A camera dome of clear acrylic has to be held on the front of an underwater housing, 200 a year. The dome is 96 mm across, with a flange 102 mm across and 4 mm thick that lies on an O-ring of 2 mm cord and 92 mm mean diameter, in a groove 1.55 mm deep in the housing's flat face. That face is 116 mm across and has eight M2.5 threads, 6 mm deep, evenly spaced on a 109 mm circle. Guard bars pass the dome's axis at 59 mm. Sea pressure pushes the dome onto its seat, but a relief valve allows up to 0.07 MPa from within. Acrylic cracks if it is clamped unevenly.

The dome needs an even, light grip all round, with enough force to resist pressure from within, 0.07 MPa × π × 46² = 465 N, and to squeeze the O-ring by 0.45 mm, which takes about 1.5 N/mm × π × 92 mm = 434 N. Together that is 900 N, or 113 N for each of eight screws. A turned ring of 6061 aluminium does this.

A lip 4 mm thick, with a 96.6 mm bore, reaches over the dome's flange. It overlaps the flange by 2.7 mm. Tightened crosswise to 0.1 N m, the screws pull with about 0.1 / (0.2 × 0.0025) = 200 N each, or 1600 N in all. Even if a rounded rim leaves only 2.1 mm of the overlap to bear on, about 650 mm², the 1600 N come to 2.5 MPa on the acrylic. The recess behind the lip is 102.3 mm across, which centres the flange with a little play.

The recess is 3.8 mm deep against a 4 mm flange. The ring therefore stands 0.2 mm off the housing, and the screws clamp the dome, not metal on metal.

The outside is 116 mm, level with the housing and 1 mm inside the guard bars. Counterbores 2.7 mm deep sink the screw heads.

The model, in FreeCAD:

```python
"""Dome ring. Stands a little off the housing, so that its screws clamp the dome. Z runs forward along the dome's axis; the housing's face is at z = 214."""

import FreeCAD as App
import Part
from FreeCAD import Vector
from math import cos, radians, sin

CLEAR = {2: 2.4, 2.5: 2.9, 3: 3.4, 4: 4.5, 8: 8.5}
RING_D = 116
FLANGE_X = (204, 214)
DOME = (48, 44, 216, 102, 4)  # radii, centre, flange diameter and thickness
RING_FRONT = 222
RING_BORE = 96.6
RING_SCREW_R = 54.5
RING_SCREWS = 8
RING_GAP = 0.2
RING_RECESS = DOME[3] + 0.3
RING_SINK = (5, 2.7)


def turned(profile):
    """Revolves corners (radius, z) about Z."""
    points = [Vector(r, 0, z) for r, z in profile]
    face = Part.Face(Part.makePolygon(points + points[:1]))
    return face.revolve(Vector(0, 0, 0), Vector(0, 0, 1), 360)


def polar(r, angle):
    return (r * cos(radians(angle)), r * sin(radians(angle)))


RING_HOLES = [polar(RING_SCREW_R, 360 * (k + 0.5) / RING_SCREWS) for k in range(RING_SCREWS)]

back, lip = FLANGE_X[1] + RING_GAP, FLANGE_X[1] + DOME[4]
ring = turned([(RING_RECESS / 2, back + 0.5), (RING_RECESS / 2 + 0.5, back), (RING_D / 2 - 0.5, back), (RING_D / 2, back + 0.5), (RING_D / 2, RING_FRONT - 0.5), (RING_D / 2 - 0.5, RING_FRONT),
               (RING_BORE / 2, RING_FRONT), (RING_BORE / 2, lip), (RING_RECESS / 2, lip)])
for x, y in RING_HOLES:
    hole = Part.makeCylinder(CLEAR[2.5] / 2, RING_FRONT - back + 2, Vector(x, y, back - 1))
    sink = Part.makeCylinder(RING_SINK[0] / 2, RING_SINK[1] + 1, Vector(x, y, RING_FRONT - RING_SINK[1]))
    ring = ring.cut(hole).cut(sink)

result = ring
Part.show(result)
```
